A spraying drone has a small impeller pump on each side of its tank. This part closes the left pump and hangs it on a sloping tube of the landing gear. Datum: the pump's shaft, at the part's outer face; x is forward.

- Four M4 screws run inward through part and pump at x = −12, 24 mm above and below, and x = 22, 14 mm above and below.
- A thin steel plate closes the 36 mm chamber and needs flat backing. Pressure reaches 2.5 bar.
- The pump's body reaches 33 mm inward. Two hose fittings leave it toward the rear, 11 mm above and below the shaft.
- The landing tube is 25.4 mm across and touches the outer face. Its top leans 21° forward. An M6 bolt crosses it 51.5 mm ahead of the shaft and 17 mm below, in a steel sleeve 8 mm across and 25 mm long that stands on the outer face.
- The pump must not turn on that one bolt.
- Mud, chemicals, washing. 5,000 a year.

The chamber pushes outward with 2.5 bar over 36 mm, about 250 N, and the steel plate is too thin to stay flat alone. A rigid A380 casting backs it with a face 2.7 mm thick, and the same casting can hang the pump.

The face extends forward past the pump to the landing tube. There a boss is tapped M6 for the one bolt. Round it stands a shallow cradle, 3.2 mm high and turned to the tube's 21° slope. The tube lies in its hollow, so the pump can't swing. The hollow is open along its middle, down to the flat face, and the bolt's sleeve stands there. The tube touches the face too, so one under size would sit slightly loose between the flanks. But the bolt flattens the tube by about 0.4 mm before the sleeve stops it, and that spreads it against both flanks.

A skirt with a wall of 1.6 to 2 mm reaches 30 mm inward and shields most of the pump from mud. It is open at the rear, where the fittings leave. The four M4 holes are cast with taper, so only the M6 thread is machined. Shallow grooves mark the outer face.

CAD program (CadQuery, mm):

```python
"""Pump cover left. It is drawn with y up, as the right cover, and mirrored in the last line: in the result y runs down and z outward."""

import math
import cadquery as cq

DRAFT = 1.2
SHUT_OFF = 3.5


def slope(angle):
    return math.tan(math.radians(angle))


def rect(u0, u1, v0, v1, r=0):
    return [(u0, v0, r), (u1, v0, r), (u1, v1, r), (u0, v1, r)]


def mirrored(half):
    """An outline from its half, mirrored in the first axis."""
    return [*half, *((p[0], -p[1], *p[2:]) for p in reversed(half))]


LEG_D = 25.4
ARCH_H = 142
LEG = [(0.5, ARCH_H), (74, ARCH_H), (129, 0)]  # corners of the centre line, in the leg's plane
PUMP_BOLT_H = 84
PUMP_BOLT_U = LEG[2][0] + (LEG[1][0] - LEG[2][0]) * PUMP_BOLT_H / ARCH_H
PUMP_U, PUMP_H = 148, 101
PUMP_COVER = [(-52, 18, 4), (-25, 29, 6), (-9, 41, 5), (74, 9, 5), (59, -32, 3), (30, -26, 6), (11, -35, 6), (-10, -35, 1), (-10, -53, 4), (-37, -53, 4), (-37, -35, 1), (-52, -35, 4)]
PUMP_COVER_LINES = [(-48, 8, -30.5), *((-33, -14, y) for y in (-39, -43, -47))]  # from, to, height
PUMP_COVER_T = 2.7
PUMP_SKIRT = -30
PUMP_SCREWS = mirrored([(-12, 24), (22, 14)])
PUMP_BOLT = (PUMP_U - PUMP_BOLT_U, PUMP_BOLT_H - PUMP_H)
PUMP_BOLT_D = 6
PUMP_CRADLE = rect(-10, 10, -6, 20, 1.5)
PUMP_CRADLE_H = 3.2
PUMP_LEG_LEAN = math.degrees(math.atan2(LEG[2][0] - LEG[1][0], ARCH_H))
PORT_NOTCH = [(-56, -24), (-46, -24), (-46, 11.5), (-31.5, 17.5), (-35.5, 28), (-56, 28)]


def outline(points, z, grow=0):
    """A wire at height z through (u, v) or (u, v, corner radius), offset outward by grow."""
    spots = [cq.Vector(p[0], p[1]) for p in points]
    hand = math.copysign(1, sum(a.cross(b).z for a, b in zip(spots, spots[1:] + spots[:1])))
    bends = []
    for k, spot in enumerate(spots):
        come = (spot - spots[k - 1]).normalized()
        go = (spots[(k + 1) % len(spots)] - spot).normalized()
        turn = hand * math.atan2(come.cross(go).z, come.dot(go))
        out = (come + go).normalized().cross(cq.Vector(0, 0, 1)) * hand
        corner = spot + out * (grow / math.cos(turn / 2))
        if len(points[k]) > 2 and points[k][2]:
            r = max(points[k][2] + grow * math.copysign(1, turn), 0.2)
            leg, rise = r * abs(math.tan(turn / 2)), math.copysign(r / math.cos(turn / 2) - r, turn)
            bends.append([corner - come * leg, corner - out * rise, corner + go * leg])
        else:
            bends.append([corner])
    wire = cq.Workplane("XY", origin=(0, 0, z)).moveTo(bends[-1][-1].x, bends[-1][-1].y)
    for bend in bends:
        wire = wire.lineTo(bend[0].x, bend[0].y)
        if len(bend) > 1:
            wire = wire.threePointArc((bend[1].x, bend[1].y), (bend[2].x, bend[2].y))
    return wire.close().val()


def prism(points, start, end, draft, grow=0):
    """A drafted extrusion of an outline."""
    far = grow - abs(end - start) * slope(draft)
    return cq.Workplane(obj=cq.Solid.makeLoft([outline(points, start, grow), outline(points, end, far)], True))


def cones(places, d, start, end, draft):
    """A drafted round boss at each place, from start down to end."""
    h = start - end
    cone = cq.Solid.makeCone(d / 2, d / 2 - h * slope(draft), h, cq.Vector(0, 0, start), cq.Vector(0, 0, -1))
    return cq.Workplane("XY").pushPoints(places).eachpoint(lambda at: cone.moved(at))


cradle = (
    prism(PUMP_CRADLE, -1, PUMP_CRADLE_H, 3)
    .cut(cq.Workplane("XZ").center(0, LEG_D / 2).circle(LEG_D / 2).extrude(30, both=True))
    .cut(prism(rect(-4, 4, -30, 30), -0.5, PUMP_CRADLE_H, -10))
    .rotate((0, 0, 0), (0, 0, 1), -PUMP_LEG_LEAN)
    .translate((*PUMP_BOLT, 0))
)

cover = prism(PUMP_COVER, PUMP_SKIRT, 0, DRAFT).faces(">Z").edges().fillet(2).union(cradle)
for start, end, y in PUMP_COVER_LINES:
    cover = cover.cut(prism(rect(start, end, y - 0.9, y + 0.9), 0, -0.6, 15))
cover = (
    cover.cut(prism(PUMP_COVER, PUMP_SKIRT, -PUMP_COVER_T, 2, grow=-1.6))
    .cut(prism(PORT_NOTCH, PUMP_SKIRT - 1, -PUMP_COVER_T, SHUT_OFF))
    .union(cones([PUMP_BOLT], 10.5, -2, -9, 3))
    .cut(cones(PUMP_SCREWS, 4.9, 0, -PUMP_COVER_T, 3))
    .cut(cq.Workplane("XY").moveTo(*PUMP_BOLT).circle(PUMP_BOLT_D / 2).extrude(-12))
)

result = cover.mirror("XZ")
```
